Each foot of a walking exoskeleton has a flat metal ear on either side of the ankle, with nuts and rivets on its outer face. These would catch on trousers and on the other foot. A cover is wanted for each ear: 160 a year, all alike.

Positions in mm from the ankle axis, on the ear's face:
- Pivot nut on the axis, 7 high.
- Two 9.5 mm screw heads, 46 to the rear, 16 and 28 up.
- Stop screws with nuts, 29 from the axis, below it; 9 high.
- Rivets 20 either side, 58 and 74 down.
- Fixings in the ear: clearance holes for M3 from behind, 25 before and behind the axis, and an M3 thread 84 down.

The floor is 110 below the axis; keep 15 clear of it. Stand out no more than 25, so that the feet can pass. Expect knocks and scuffs.

The cover is a shallow cup that takes knocks but no working load. I print it in nylon powder and paint it; 160 a year doesn't pay for a mould.

Its outline is an egg, with a radius of 56 mm above and 46 mm below. The rear screw heads set the upper one: the farther head reaches 52.8 mm from the arc's centre, and the 2.2 mm wall leaves 53.8. The shape is symmetric front to back, so one piece fits all four ears. It ends 90 mm below the axis, 20 mm above the floor.

It stands 20.5 mm out, over fittings up to 9 mm high, with a 14 mm edge radius so that cloth and the other foot slide off.

Two posts with heat-set inserts take the screws from behind the ear. The third screw comes from outside, low down, with its head sunk in a boss. A shallow ring is cut into the face.

The part in build123d (millimetres):

```python
"""Ankle cover."""

import functools
import math
from build123d import *

CLEAR = {2: 2.4, 2.5: 2.9, 3: 3.4, 4: 4.5, 5: 5.5, 6: 6.6}
OVAL_TOP, OVAL_BOTTOM, OVAL_T, OVAL_RING = (14, 56), (-44, 46), 20.5, 58  # centre and radius of each end
OVAL_SCREWS = [(25, 0), (-25, 0)]
OVAL_FOOT = -84
Z = Vector(0, 0, 1)
ON_END = (Align.CENTER, Align.CENTER, Align.MIN)


def on_z(z, points):
    return [(x, y, z) for x, y in points]


def facing(points, way):
    return [Plane(p, z_dir=way).location for p in points]


def pegs(points, d, length, way=Z, mode=Mode.ADD):
    with Locations(*facing(points, way)):
        Cylinder(d / 2, length, align=ON_END, mode=mode)


def holes(points, d, depth, way=Z, point=False):
    """Holes from these points along way; point leaves the drill's cone."""
    pegs(points, d, depth, way, Mode.SUBTRACT)
    if point:
        with Locations(*facing([Vector(p) + way * depth for p in points], way)):
            Cone(d / 2, 0, 0.3 * d, align=ON_END, mode=Mode.SUBTRACT)


def insert_seats(points, d, length, way=Z):
    """Holes for heat-set inserts, with room for the screw's tip."""
    holes(points, d + 1, length, way)
    holes(points, d + 0.4, length + 4, way)


def level(z):
    return Plane.XY.offset(z)


def oval(wall=0):
    """The body of an ankle cover: Y up, Z away from the foot."""
    (top, big), (bottom, small) = OVAL_TOP, OVAL_BOTTOM
    lean = math.degrees(math.asin((big - small) / (top - bottom)))
    with BuildPart() as body:
        with BuildSketch():
            with BuildLine():
                upper = CenterArc((0, top), big - wall, -lean, 180 + 2 * lean)
                lower = CenterArc((0, bottom), small - wall, 180 + lean, 180 - 2 * lean)
                Line(upper @ 1, lower @ 0)
                Line(lower @ 1, upper @ 0)
            make_face()
        extrude(amount=OVAL_T - wall)
        fillet(body.edges().group_by(Axis.Z)[-1], 14 - wall)
    return body.part


@functools.cache
def make_ankle_cover():
    with BuildPart() as part:
        add(oval())
        add(oval(2.2), mode=Mode.SUBTRACT)
        pegs(on_z(0, OVAL_SCREWS), 8, OVAL_T - 1)
        pegs([(0, OVAL_FOOT, 0)], 9, 11)
        insert_seats(on_z(0, OVAL_SCREWS), 3, 4)
        holes([(0, OVAL_FOOT, 0)], CLEAR[3], OVAL_T)
        holes([(0, OVAL_FOOT, 7)], 6.2, OVAL_T)
        with BuildSketch(level(OVAL_T)):
            Circle(OVAL_RING / 2)
            Circle(OVAL_RING / 2 - 2, mode=Mode.SUBTRACT)
        extrude(amount=-0.8, mode=Mode.SUBTRACT)
    return part.part


result = make_ankle_cover()
```
